- Rear housing of a three-pole outdoor mains plug, 230 V and 8.7 A, gripped by hand.
- Datum: the rear end of the gland nut, z forward.
- Gland nut: 21 mm across, ends at z = 17, with an M17 x 1 internal thread from about z = 7.
- Cable: 10 mm. Its rubber seal is 13.7 mm outside when free, lies from z = 9 to 16 and wants about 0.2 mm squeeze a side.
- Claw ring: 13 mm outside, ends at z = 9; two keys 1.5 wide and 14.2 across must stop it turning.
- Front: a polycarbonate plug head, 22 x 36.5 mm with 8 mm corners, is joined on for good at z = 57. Its lip, 18.6 x 33.1 and 1 mm long, enters the shell and clamps a 1.2 mm plate of the same outline.
- Loads: 100 N on the cable, 3 N m on the nut.
- IP67, -40 to 65 °C, flame-retardant. 200,000 a year.

The shell joins a round cable gland to an oblong plug head, so it flares from 21 mm round to 22 x 36.5 mm with walls of 2 mm. Flame-retardant polycarbonate is tough in the cold and welds ultrasonically to a head of the same plastic.

At the rear a threaded spigot holds the gland. Its bore, 13.3 mm at the seal's middle, squeezes the 13.7 mm seal by 0.2 mm a side and ends in a floor with an 11 mm hole for the cable. Two keyways take the claw ring's keys, so tightening the nut doesn't twist the cores. Under the thread's root, at the keyways, about 53 mm² remains, and 100 N gives 2 N/mm². The nut loads it harder: 3 N m draws it up with about 3000 / (0.2 x 17) = 880 N, which gives 17 N/mm². With the torque's own shear, at most 8 N/mm², that makes 22 N/mm², against a yield of about 60; the rubber seal then relaxes and eases it.

At the front a ledge 2.2 mm deep takes the plate and the head's lip, one on the other, so welding also locks the plate. The rim is 1.5 mm wide. A flat one melts unevenly and may leak, so a ridge runs all round its middle, 0.5 mm high with a 60° tip, which melts away in the weld. Its section of 0.14 mm² is enough to cover the rim 0.1 mm thick, and the 0.2 mm gap round the head's lip takes what is squeezed inward. What is squeezed outward stands along the seam as a fine bead, which is scraped off for the hand's sake. Four grooves on each flank, 0.6 mm deep, give wet fingers a hold. Two cores meet at the seal's floor and draw out to either end.

The model, in build123d:

```python
"""AC plug shell."""

from build123d import *

AC_CABLE = 10
SEAM = 0.4
NOOK = 0.4
KEY_WIDTH = 1.5
FIT = 0.2
PLUG_D = 21
AC_NUT = 17
PLUG_NECK = 24
PLUG_BAND = 1.5
PLUG_SHOULDER = 58.5
PLUG_SECTION = (22, 36.5, 8)
GRIP_FIRST, GRIP_PITCH, GRIP_GROOVE, GRIP_LENGTHS = 31.5, 4.9, 1.2, (12, 13, 14, 15)
AC_THREAD = 17
AC_BORE = 13.2
AC_SPIGOT = 7
AC_SEAL_START = 9
AC_SEAL_END = 16
AC_KEY_SPAN = 14.2
PLUG_WALL = 2
PLUG_STEP = 1.5
PLUG_LIP = 1
RETAINER_THICK = 1.2
RIDGE_HIGH = 0.5
PLUG_SEAM = PLUG_SHOULDER - PLUG_BAND
STANDING = (Align.CENTER, Align.CENTER, Align.MIN)


def rounded(*corners):
    """A polygon; a corner's third number is its radius."""
    with BuildSketch() as outline:
        Polygon(*[corner[:2] for corner in corners], align=None)
        for u, v, *radius in corners:
            if any(radius):
                fillet(outline.vertices().sort_by_distance((u, v, 0))[0], *radius)
    return outline.sketch


def turned(*profile):
    """A body of revolution about z, from corners (diameter, z) or (diameter, z, radius)."""
    with BuildPart() as body:
        with BuildSketch(Plane.XZ):
            add(rounded(*[(d / 2, *rest) for d, *rest in profile]))
        revolve(axis=Axis.Z)
    return body.part


def plug_section(z, inset):
    width, high, corner = PLUG_SECTION
    with BuildSketch(Plane.XY.offset(z)) as outline:
        RectangleRounded(width - 2 * inset, high - 2 * inset, corner - inset)
    return outline.sketch


def plug_flare(inset):
    """From the round neck to the shoulder; the neck's arcs match the shoulder's sides and corners."""
    angles = (-30, 30, 80, 100, 150, 210, 260, 280, 330)
    neck = Wire([Edge.make_circle(PLUG_D / 2 - inset, Plane.XY.offset(PLUG_NECK), a, b) for a, b in zip(angles, angles[1:])])
    return Solid.make_loft([neck, plug_section(PLUG_SEAM, inset).wire()], ruled=True)


start, neck = AC_NUT + 2 * SEAM, PLUG_D - 2 * PLUG_WALL - FIT
with BuildPart() as shell:
    add(plug_flare(0))
    add(plug_flare(PLUG_WALL), mode=Mode.SUBTRACT)
    add(turned((AC_BORE + FIT, AC_SPIGOT), (AC_THREAD, AC_SPIGOT), (AC_THREAD, start, NOOK), (PLUG_D, start), (PLUG_D, PLUG_NECK),
               (neck, PLUG_NECK), (neck - FIT, start + PLUG_STEP, NOOK), (AC_BORE + FIT, start + PLUG_STEP, 2 * NOOK), (AC_BORE, start, NOOK),
               (AC_CABLE + 1, start), (AC_CABLE + 1, AC_SEAL_END), (AC_BORE, AC_SEAL_END, NOOK)))
    # Keyways for the claw ring
    Box(KEY_WIDTH + FIT, AC_KEY_SPAN + FIT, AC_SEAL_START + FIT, align=STANDING, mode=Mode.SUBTRACT)
    # Ledge for the contact retainer and the head's lip
    ledge = extrude(plug_section(PLUG_SEAM, PLUG_STEP), -PLUG_LIP - RETAINER_THICK, mode=Mode.PRIVATE)
    add(ledge.fillet(FIT, ledge.edges().group_by(Axis.Z)[0]), mode=Mode.SUBTRACT)
    # Ridge round the rim, with a 60 degree tip, that melts away in the weld; its foot is sunk in the rim
    rim, foot = plug_section(PLUG_SEAM, PLUG_STEP / 2).wire(), (RIDGE_HIGH + FIT) / 3 ** 0.5
    with BuildSketch(Plane(rim @ 0, x_dir=(0, 0, 1), z_dir=rim % 0)):
        Polygon((-FIT, -foot), (RIDGE_HIGH, 0), (-FIT, foot), align=None)
    sweep(path=rim)
    # Grip grooves on both flanks
    with BuildPart(mode=Mode.SUBTRACT) as grooves:
        with BuildSketch(Plane.YZ):
            for k, length in enumerate(GRIP_LENGTHS):
                with Locations((0, GRIP_FIRST + k * GRIP_PITCH)):
                    SlotOverall(length, GRIP_GROOVE)
        extrude(amount=PLUG_D, both=True)
        add(plug_flare(GRIP_GROOVE / 2), mode=Mode.SUBTRACT)
        fillet(grooves.edges(Select.NEW), NOOK)

result = shell.part
```
